Fibre cords run up and down the back corners of a wall cabinet through three guide rings a side. This part carries the three rings of one corner.

Measured from the inner faces of side wall and back wall, and from mid-height:
- The rings' feet lie in a plane 15 mm in front of the back wall.
- Their M4 screws sit 30.5 mm from the side wall, at mid-height and 190 above and below. They are driven from the front and reach 5.2 mm behind the feet.
- Each ring may be pulled down with 10 N, 70 mm in front of its foot.
- The clear height is 557 mm. A port panel begins 57.5 mm from the side wall.
- Walls are 1.5 mm sheet steel, and no screw may show outside.
- Two per cabinet, 2,000 a year.

Screws straight into the back wall would come through it, so the rings need a face of their own with room behind. An angle of 1.5 mm DC01 gives that with a single fold. Its face is 56 wide and its leg 15 deep. The free edge meets the side wall and the leg meets the back wall, so that the welded rail closes the corner into a box.

The face has three 5.4 mm holes for M4 self-clinching nuts, as 1.5 mm sheet is too thin to tap. The screw tips end almost 10 mm short of the back wall.

A ring's pull makes 10 × 70 = 700 N mm. Even if the face alone took it, at the hole's section, the stress would be 700 / (50.6 × 1.5² / 6) = 37 MPa.

The rail is 554 long. It is laser-cut, folded, and painted with the cabinet after welding.

CAD program (FreeCAD, mm):

```python
"""Ring rail. An angle in the cabinet's back corner; its face lies on y = 0.

The side wall is at x = -28, the back wall at y = 15 and mid-height at z = 0.
RING_X and RAIL_X are measured from the middle of the cabinet's width, W.
"""

import FreeCAD as App
import Part
from FreeCAD import Vector

T, R = 1.5, 1.5  # thickness, inside bend radius
CLINCH_HOLE = 5.4
W = 600
H = 560
RAIL_W, RAIL_D, RAIL_L = 56, 15, H - 4 * T
RING_X, RING_PITCH = 268, 190
RAIL_X = W / 2 - T - RAIL_W / 2


def nearest_edge(shape, point):
    return min(shape.Edges, key=lambda e: e.CenterOfMass.distanceToPoint(point))


profile = Part.makePolygon(
    [
        Vector(x, y, -RAIL_L / 2)
        for x, y in [
            (-RAIL_W / 2, 0),
            (RAIL_W / 2, 0),
            (RAIL_W / 2, RAIL_D),
            (RAIL_W / 2 - T, RAIL_D),
            (RAIL_W / 2 - T, T),
            (-RAIL_W / 2, T),
            (-RAIL_W / 2, 0),
        ]
    ]
)
rail = Part.Face(profile).extrude(Vector(0, 0, RAIL_L))
rail = rail.makeFillet(R + T, [nearest_edge(rail, Vector(RAIL_W / 2, 0, 0))])
rail = rail.makeFillet(R, [nearest_edge(rail, Vector(RAIL_W / 2 - T, T, 0))])

holes = [
    Part.makeCylinder(
        CLINCH_HOLE / 2,
        T,
        Vector(RAIL_X - RING_X, 0, i * RING_PITCH),
        Vector(0, 1, 0),
    )
    for i in (-1, 0, 1)
]

result = rail.cut(holes)
Part.show(result)
```
